The thigh links hip and knee of a hand-posed toy robot for indoor use, and its datum is the centre of the hip joint, where a sprung fork made for a 10 mm ball, its cheeks 7 mm apart when free, each spread 0.4 mm by the ball, and flared from 3.1 mm below the centre to 13.6 mm apart at their ends 4.5 mm below it, slips at about 28 N mm and lets the thigh tilt 15° forward and back. The knee axis lies 32.2 mm below, between two springy cheeks 15 mm apart with countersunk seats of 3.5 mm rim radius for 45° cones, each cone spreading its cheek by 0.3 mm; the shin stops the straight thigh 6 mm ahead of that axis, and stops it at a right angle on ledges 6 mm below the axis that begin 3 mm behind it. Production is 120 a year.

Both joints' springs are in the neighbours, so the thigh carries the hard parts: a 10 mm ball and two cones. It prints in PETG standing on its lower end, so that all three come out clean.

The neck under the ball is 5.8 mm thick, which fits between the fork's cheeks and leaves room to tilt. At the hip's slip torque it sees 28 / 19.2 = 1.5 MPa across the layers. A 7 mm collar joins it to the body, which starts 6.2 mm below the ball, 1.7 mm clear of the fork. The body's top slopes away to front and back for the tilt.

At the knee the body is 14.4 mm wide, 0.3 mm clear of each free cheek, and 12 mm deep, so that its front face meets the stop when straight and its back face meets the ledges at a right angle. The cones are 4.1 mm in radius at their feet. The lower corners are cut by 3.4 mm: they then swing at 6.3 mm from the axis and pass the ledges' edge at 6.7 mm. Uncut, they would swing at 8.1 mm and strike it.

CAD program (FreeCAD, mm):

```python
"""Thigh."""

import FreeCAD as App
import Part
from FreeCAD import Vector
from math import radians, tan

GAP = 0.3  # between faces that pass each other
THIGH = 32.2  # hip ball to knee
KNEE_R, KNEE_DEPTH, KNEE_TRAVEL = 4.1, 0.8, 0.3
BALL = 10
STEM = 7
HIP_NECK, HIP_COLLAR = 5.8, 0.7  # the neck above the collar
THIGH_W, THIGH_TOP, THIGH_BEVEL = 14.4, -6.2, 1.3
THIGH_D = 12
THIGH_CROWN, THIGH_SLOPE = 7.4, 50
THIGH_END, THIGH_CORNER = 5.4, 3.4  # under the knee


def both_sides(half):
    """The whole of an outline that is symmetric about its second axis."""
    return [*half, *[(-u, v) for u, v in reversed(half) if u]]


d, crown, end = THIGH_D / 2, THIGH_CROWN / 2, -THIGH - THIGH_END
brow = THIGH_TOP - (d - crown) * tan(radians(THIGH_SLOPE))
neck, collar = HIP_NECK / 2, THIGH_TOP + HIP_COLLAR

outline = both_sides([(d - THIGH_CORNER, end), (d, end + THIGH_CORNER), (d, brow), (crown, THIGH_TOP)])
points = [Vector(-THIGH_W / 2, y, z) for y, z in outline]
body = Part.Face(Part.makePolygon(points + points[:1])).extrude(Vector(THIGH_W, 0, 0))
end_edges = [e for e in body.Edges if abs(e.CenterOfMass.x) > THIGH_W / 2 - 0.01]
body = body.makeChamfer(THIGH_BEVEL, end_edges)

taper = STEM / 2 - neck
stem = Part.makeCylinder(STEM / 2, HIP_COLLAR, Vector(0, 0, THIGH_TOP))
stem_cone = Part.makeCone(STEM / 2, neck, taper, Vector(0, 0, collar))
hip_neck = Part.makeCylinder(neck, -collar - taper, Vector(0, 0, collar + taper))
ball = Part.makeSphere(BALL / 2)
part = body.fuse(stem).fuse(stem_cone).fuse(hip_neck).fuse(ball)

# the knee's two cones
high = GAP + KNEE_TRAVEL + KNEE_DEPTH
for side in (-1, 1):
    foot = Vector(side * THIGH_W / 2, 0, -THIGH)
    part = part.fuse(Part.makeCone(KNEE_R, KNEE_R - high, high, foot, Vector(side, 0, 0)))

result = part.removeSplitter()
Part.show(result)
```
